The motor of a gantry's vertical axis stands on a shelf that lies on the top edge of the carriage plate, and the shelf needs a second hold behind that plate. Take the plate's rear face as y = 0, its top edge as z = 0 and its middle as x = 0. The plate has M6 threads, 13 mm deep, in its rear face at x ±37, z −12.5. The shelf is 122 mm wide, reaches 25 mm behind the plate, and has 6.6 mm holes at x ±54, y 15, with screws that go 13 mm deep; its front row is 25 mm ahead of these. The motor weighs 2.4 kg, hangs 28 mm ahead of the front row and shakes when it steps. A cable clip needs an M5 thread at x 0, z −12.5, facing rearward. Build 60 a year.

The weight alone pulls on this piece with at most 24 N × 28 / 25 = 27 N, and the shaking adds some. Stiffness and deep threads matter more than strength. A 25 mm square bar of 6061-T6, sawn to the shelf's 122 mm, gives both, and it only has to be drilled on two faces and tumbled.

Two M6 threads in the top, 15 mm deep, take the shelf's screws. Two 6.6 mm holes from the rear have counterbores 16 mm deep, which leaves 9 mm under the heads, so ordinary M6 × 20 screws reach 11 mm into the plate.

These holes also give 0.3 mm of play all round. The shelf's screws first draw the bar up level with the plate's edge, and then the rear screws are tightened. The top edge stays the shelf's true seat. The clip's M5 thread sits between them, 12 mm deep.

The part in OpenSCAD (millimetres):

```openscad
// Shelf cleat. A square bar behind the carriage plate (y = 0), level with its top edge (z = 0).

$fn = 96;

PITCH = [[3, 0.5], [4, 0.7], [5, 0.8], [6, 1], [8, 1.25]];
CLEAR = [[3, 3.4], [4, 4.5], [5, 5.5], [6, 6.6], [8, 9]];
TAP_DRILL = [[3, 2.5], [4, 3.3], [5, 4.2], [6, 5], [8, 6.8]];
COUNTERBORE = [[3, 6], [4, 8], [5, 9], [6, 11], [8, 15]];
DRILL_POINT = 140;
RUN_OUT = 3; // pitches of drilled hole under a blind thread
Z_RAIL_SPAN = 108;
SHELF_W = 122;
SHELF_THREAD = 15;
CLEAT_S = 25;
CLEAT_BOLT_X = 37;
CLEAT_SINK = 16;
CLEAT_ROW = 15;
CLIP_THREAD = 12;
eps = 0.01;

// Two places dx to either side of x = 0.
module pair(dx, y) {
    for (x = [-dx, dx])
        translate([x, y, 0]) children();
}

function drill_tip(d) = d / 2 / tan(DRILL_POINT / 2);

// The room of a blind tapped hole that enters at z = 0.
module blind_thread(m, depth) {
    core = lookup(m, TAP_DRILL);
    floor_depth = depth + RUN_OUT * lookup(m, PITCH);
    rotate_extrude()
        polygon([
            [0, eps],
            [m / 2, eps],
            [m / 2, -depth],
            [core / 2, -depth],
            [core / 2, -floor_depth],
            [0, -floor_depth - drill_tip(core)]
        ]);
}

// A through hole for an m bolt, its head sunk below z = 0.
module counterbore_hole(m, sink, length) {
    translate([0, 0, -length - eps])
        cylinder(d = lookup(m, CLEAR), h = length + 2 * eps);
    translate([0, 0, -sink])
        cylinder(d = lookup(m, COUNTERBORE), h = sink + eps);
}

module cleat() {
    difference() {
        translate([-SHELF_W / 2, 0, -CLEAT_S])
            cube([SHELF_W, CLEAT_S, CLEAT_S]);
        pair(Z_RAIL_SPAN / 2, CLEAT_ROW)
            blind_thread(6, SHELF_THREAD);
        translate([0, CLEAT_S, -CLEAT_S / 2])
            rotate([-90, 0, 0]) {
                pair(CLEAT_BOLT_X, 0)
                    counterbore_hole(6, CLEAT_SINK, CLEAT_S);
                blind_thread(5, CLIP_THREAD);
            }
    }
}

cleat();
```
